Top cover of a disinfection robot's base, 100 a year. Datum: middle of the base, y to the rear, heights from the floor, in mm.

It continues the base's outline from height 253.5: 635 x 486, front bowed to R1500, corners R12. It rests on four M3 spacers at height 277.8: x ±233, y 18 and 305.

Openings:
- tank seal, at 428: 239 x 245, R38.5, centred on y -97
- uprights with cables: 18 x 65, x ±150, y -171 to -106
- lamp tower: 220 across, y 170
- keypad, in front at 342, leaning back 12 degrees: 96 x 104, R17
- three 12 mm sensors at 266: front middle, and both sides at y -200

Round each upright a pillar of 32 x 80, R9, stands at 428, centred on x ±152, y -138. A mister fills the space under the tank. The cover bears no load but hands. UV-C and disinfectant reach it.

One skin without joints keeps spilt disinfectant out, so deck, raised plinth and both pillar feet are a single piece. At 100 a year I vacuum form it from ABS over a one-sided tool, rout the openings and paint it against the UV-C. The wall is 3.2 mm, which puts the deck's top at 281 mm.

Forming decides the shape. Everything must leave the tool upward: the rim leans 1.2 degrees and the pillar feet 1.5. The plinth leans more, about 9 degrees at its sides and 12 in front, where the keypad wants it. That also gives the mister more room lower down.

Sharp inner corners would thin the sheet, so the plinth's foot is blended with 10 mm and the pillars' feet with 20 mm. The outer edge has 6 mm. The four upright inner corners, where the pillar feet meet the plinth's sides before and behind each foot, have a 10 mm blend too: left sharp, they would thin the sheet over the plinth's whole height of 147 mm. In the model these four blends still meet the walls at a shallow crease, 20 to 30 degrees, which must be smoothed on the tool.

The keypad's window has 0.5 mm of play all round. The sensors' holes are 12.2 mm, and the M3 screws get 4 mm holes, since a formed sheet varies.

The model, in CadQuery:

```python
"""Deck."""

import math
import cadquery as cq

LENGTH = 635
WIDTH = 486
SIDES = (-1, 1)
BOW_R, CORNER_R = 1500, 12  # bowed front and upright corners
DECK_WALL = 3.2
COVER_EDGE_R = 6
COVER_DRAFT = 1.2  # upright walls lean so that they leave the forming tool
RIM_Z = 253.5
DECK_Z = 281
LIGHT_SCREW_INSET = 10
SENSOR_HOLE = 12.2
FRONT_SENSOR_Z = 266  # the person sensor in the deck's rim
SIDE_SENSOR_Y = -200  # two more in the rim's sides watch the front corners
DECK_SCREWS = [(side * (WIDTH / 2 - LIGHT_SCREW_INSET), y) for side in SIDES for y in (18, 305)]
PLINTH_Z, PLINTH_FOOT_R, PLINTH_EDGE_R = 428, 10, 4.5
PLINTH_TOP, PLINTH_FOOT = (135, -231, 37, 50), (159, -262, 42, 62)  # half width, front, back, corner radius
PILLAR_Y = -138
PILLAR_W = 32
PILLAR_D = 80
PILLAR_R = 9
PILLAR_X_FOOT = 152
STUB_DRAFT, STUB_FOOT_R = 1.5, 20  # the pillar feet's lean in degrees, and the radius of their blend into the deck
CORNER_BLEND_R, BLEND_BITE = 10, 0.7  # the upright inner corners beside the pillar feet; how far their filling runs into both walls
UPRIGHT_X = 150
UPRIGHT_SLOT = (9, -171, -106, 4.5)  # room for the upright and the cables in front of it
KEYPAD_W = 96
KEYPAD_H = 104
KEYPAD_R = 17
KEYPAD_Z = 342
KEYPAD_PLAY = 0.5
TANK = (126, -226, 32, 45)
TANK_STEP = 10
TANK_PLAY = 1.5
TOWER_Y = 170
TOWER_HOLE = 220
TRIM_T = 2


def level(z):
    return cq.Location((0, 0, z))


def lean(height, angle):
    return height * math.tan(math.radians(angle))


def plan(inset=0):
    """The base from above: a bowed front, straight sides and back."""
    half, back = WIDTH / 2 - inset, LENGTH / 2 - inset
    front = BOW_R - LENGTH / 2 - math.sqrt((BOW_R - inset) ** 2 - half ** 2)
    return (
        cq.Sketch()
        .arc((-half, front), (0, -back), (half, front))
        .segment((half, back))
        .segment((-half, back))
        .close()
        .assemble()
        .vertices()
        .fillet(max(CORNER_R - inset, 3))
    )


def rounded_box(half, front, back, radius, inset=0, x=0):
    return (
        cq.Sketch()
        .rect(2 * (half - inset), back - front - 2 * inset)
        .vertices()
        .fillet(radius - inset)
        .moved(cq.Location((x, (front + back) / 2, 0)))
    )


def on_wall(y_side, x, z, widest_z):
    """A place on a cover's front (-1) or back (1) wall, with Z pointing out of it; the wall leans in from widest_z."""
    tilt = math.copysign(COVER_DRAFT, z - widest_z)
    place = (x, y_side * (LENGTH / 2 - lean(abs(z - widest_z), COVER_DRAFT)), z)
    return cq.Location(place, (1, 0, 0), -y_side * (90 - tilt))


def on_side(x_side, y, z, widest_z):
    """The same on a cover's left (-1) or right (1) wall, above widest_z."""
    place = (x_side * (WIDTH / 2 - lean(z - widest_z, COVER_DRAFT)), y, z)
    return cq.Location(place, (0, 1, 0), x_side * (90 - COVER_DRAFT))


FRONT_SENSOR = on_wall(-1, 0, FRONT_SENSOR_Z, RIM_Z)
SIDE_SENSORS = [on_side(side, SIDE_SENSOR_Y, FRONT_SENSOR_Z, RIM_Z) for side in SIDES]
DECK_SENSORS = [FRONT_SENSOR, *SIDE_SENSORS]
PLINTH_SLOPE = math.degrees(math.atan2(PLINTH_TOP[1] - PLINTH_FOOT[1], PLINTH_Z - DECK_Z))
KEYPAD = cq.Location((0, PLINTH_FOOT[1] + lean(KEYPAD_Z - DECK_Z, PLINTH_SLOPE), KEYPAD_Z), (1, 0, 0), 90 - PLINTH_SLOPE)
HOUSING_BACK = PILLAR_Y + PILLAR_D / 2


def flared(foot, top, wall, foot_r):
    """A boss from the deck to the top of the plinth, with a rounded top and a blend at its foot."""
    z0, z1 = DECK_Z - wall, PLINTH_Z - wall
    walls = cq.Workplane("XY").placeSketch(foot.moved(level(z0)), top.moved(level(z1))).loft(ruled=True)
    boss = (
        cq.Workplane("XY", origin=(0, 0, z0 - 10))
        .box(2 * WIDTH, 2 * LENGTH, 10, centered=(True, True, False))
        .union(walls)
        .faces(">Z")
        .edges()
        .fillet(PLINTH_EDGE_R - wall)
    )
    ground = boss.faces("|Z").faces(">Z[1]").val()
    boss = boss.newObject(ground.innerWires()[0].Edges()).fillet(foot_r + wall)
    return boss.intersect(cq.Workplane("XY", origin=(0, 0, z0 - 2)).placeSketch(plan(20)).extrude(PLINTH_Z))


def stands_out(height, slope, foot_r, edge_r):
    """How far a leaning wall stands out from its foot line at a height over the deck, with its foot's blend and its rounded top."""
    out, below_top = -lean(height, slope), PLINTH_Z - DECK_Z - height
    if height < foot_r:
        out = lean(foot_r, 45 - slope / 2) - math.sqrt(foot_r ** 2 - (foot_r - height) ** 2)
    if below_top < edge_r:
        out -= edge_r - math.sqrt(edge_r ** 2 - (edge_r - below_top) ** 2)
    return out


def corner_blend(side, end, height, wall):
    """The filling of the upright inner corner before (-1) or behind (1) a pillar foot, cut level at a height over the deck."""
    slope = math.degrees(math.atan2(PLINTH_FOOT[0] - PLINTH_TOP[0], PLINTH_Z - DECK_Z))
    radius, edge_r = CORNER_BLEND_R + wall, PLINTH_EDGE_R - wall
    pillar_x, pillar_y = PILLAR_X_FOOT + PILLAR_W / 2 - PILLAR_R, PILLAR_Y + end * (PILLAR_D / 2 - PILLAR_R)  # middle of the foot's own round corner
    pillar_r = PILLAR_R - wall + lean(PLINTH_Z - DECK_Z, STUB_DRAFT) + stands_out(height, STUB_DRAFT, STUB_FOOT_R + wall, edge_r)
    x = PLINTH_FOOT[0] - lean(wall, 45 - slope / 2) + stands_out(height, slope, PLINTH_FOOT_R + wall, edge_r) + radius - BLEND_BITE
    reach = pillar_r + radius - BLEND_BITE
    turn = math.acos(max(x - pillar_x, 0) / reach)
    y = pillar_y + end * reach * math.sin(turn)
    start, middle, finish = [(side * (x - radius * math.cos(a)), y - end * radius * math.sin(a)) for a in (0, turn / 2, turn)]
    return (
        cq.Sketch()
        .segment(start, (side * (x - 2 * radius), pillar_y))
        .segment(finish)
        .arc(finish, middle, start)
        .assemble()
    )


def deck_body(wall=0):
    """Deck, plinth and the feet of both pillars as one solid; with a wall, the room under it."""
    feet = (PILLAR_X_FOOT + PILLAR_W / 2, PILLAR_Y - PILLAR_D / 2, HOUSING_BACK, PILLAR_R)
    spread = lean(PLINTH_Z - DECK_Z, STUB_DRAFT)
    body = (
        cq.Workplane("XY", origin=(0, 0, RIM_Z))
        .placeSketch(plan(wall))
        .extrude(DECK_Z - RIM_Z - wall, taper=COVER_DRAFT)
        .faces(">Z")
        .edges()
        .fillet(COVER_EDGE_R - wall)
    )
    inward = [math.copysign(wall, top - foot) * math.tan(math.pi / 4 - math.atan2(abs(top - foot), PLINTH_Z - DECK_Z) / 2) for foot, top in zip(PLINTH_FOOT, PLINTH_TOP)]  # an even wall on each slope
    plinth = [rounded_box(*(size + step for size, step in zip(outline, inward))) for outline in (PLINTH_FOOT, PLINTH_TOP)]
    body = body.union(flared(*plinth, wall, PLINTH_FOOT_R))
    body = body.union(flared(rounded_box(*feet, wall - spread), rounded_box(*feet, wall), wall, STUB_FOOT_R))
    edge_r = PLINTH_EDGE_R - wall
    heights = [0, 1, 3, 6, 10, 14, 20, 60, *(PLINTH_Z - DECK_Z - edge_r * part for part in (1, 0.3, 0))]  # close together where the walls curve
    for side in SIDES:
        for end in SIDES:  # the lowest cut lies sunk in the deck
            cuts = [corner_blend(side, end, height, wall).moved(level(DECK_Z - wall + (height or -1))) for height in heights]
            body = body.union(cq.Workplane("XY").placeSketch(*cuts).loft(ruled=True))
    return body


def tank_opening():
    return rounded_box(*TANK, TANK_STEP - TANK_PLAY - TRIM_T)


def upright_slot(side):
    return rounded_box(*UPRIGHT_SLOT, x=side * UPRIGHT_X)


def keypad_outline(grow=0):
    return rounded_box(KEYPAD_W / 2, -KEYPAD_H / 2, KEYPAD_H / 2, KEYPAD_R, -grow)


deck = deck_body().cut(deck_body(DECK_WALL))
for opening in (tank_opening(), upright_slot(-1), upright_slot(1)):
    deck = deck.cut(cq.Workplane("XY", origin=(0, 0, PLINTH_Z)).placeSketch(opening).extrude(-2 * DECK_WALL))
deck = deck.cut(
    cq.Workplane(cq.Plane(KEYPAD)).placeSketch(keypad_outline(KEYPAD_PLAY)).extrude(1.5 * DECK_WALL, both=True)
)
deck_top = cq.Workplane("XY", origin=(0, 0, DECK_Z))
deck = deck.copyWorkplane(deck_top).pushPoints([(0, TOWER_Y)]).hole(TOWER_HOLE, 2 * DECK_WALL)
deck = deck.copyWorkplane(deck_top).pushPoints(DECK_SCREWS).hole(4, 2 * DECK_WALL)
for sensor in DECK_SENSORS:
    deck = deck.copyWorkplane(cq.Workplane(cq.Plane(sensor))).hole(SENSOR_HOLE, 2 * DECK_WALL)

result = deck
```
